Between a relay's ceramic tile and its aluminium heat sink, one part has to spread the heat of two 6.35 mm square chips, 11 W each, whose centres lie 3.85 mm to either side of its middle and 2.3 mm toward opposite ends. On its front, the tile's 14.4 × 33.4 mm copper backing is soldered centrally in an oven, a plastic frame seals round a 17.7 × 38 mm opening, and two steel sleeves of 6 mm outside diameter, with M4 screws at 1.5 N·m through them, press with 1.5 / (0.2 × 0.004) = 1,900 N each at 23.8 mm above and below the middle; the back meets the sink through 0.1 mm of paste (3 W/mK), and any bow must stay within that film. The frame's pocket is 19.9 × 62.3 mm, the sink runs near 100 °C, and 100,000 are needed a year.

Paste conducts poorly, so the heat must spread before it gets there. Through the chips' own 81 mm² the film would cost 22 × 0.0001 / (3 × 0.000081) = 9 K. Copper 3 mm thick, spreading the heat at about 45°, widens the path to some 260 mm² and cuts that to about 2.8 K.

The thickness also keeps the plate flat. Copper shrinks more than alumina as the solder cools, which bows the pair; at 3 mm the bow should stay within the 0.1 mm of paste, to be confirmed by test. A compound die pierces and blanks the plate in one stroke and leaves it flat, and nickel plating gives a clean face for solder.

The outline, 19.6 × 62 mm, leaves 0.15 mm a side in the frame's pocket. Its two holes are 4.5 mm, which clears the M4 screws and leaves a ring 0.75 mm wide under each sleeve to take the clamping force.

The part in build123d (millimetres):

```python
"""Heat plate. So thick that the substrate, soldered on, bows it by less than the paste fills.

Drawn lying on its back: y is up, z toward the front; the origin is the middle of the back face.
"""

from build123d import *

MOUNT_Y = 23.8
M4_CLEAR = 4.5
PLATE = (19.6, 62)
PLATE_T = 3
PLATE_R = 1.5
FOIL_R = 0.4


def slab(size, thickness, radius=FOIL_R):
    with BuildPart() as layer:
        with BuildSketch():
            RectangleRounded(*size, radius)
        extrude(amount=thickness)
    return layer.part


thickness = PLATE_T

with BuildPart() as plate:
    add(slab(PLATE, thickness, PLATE_R))
    with GridLocations(0, 2 * MOUNT_Y, 1, 2):
        Hole(M4_CLEAR / 2)

result = plate.part
```
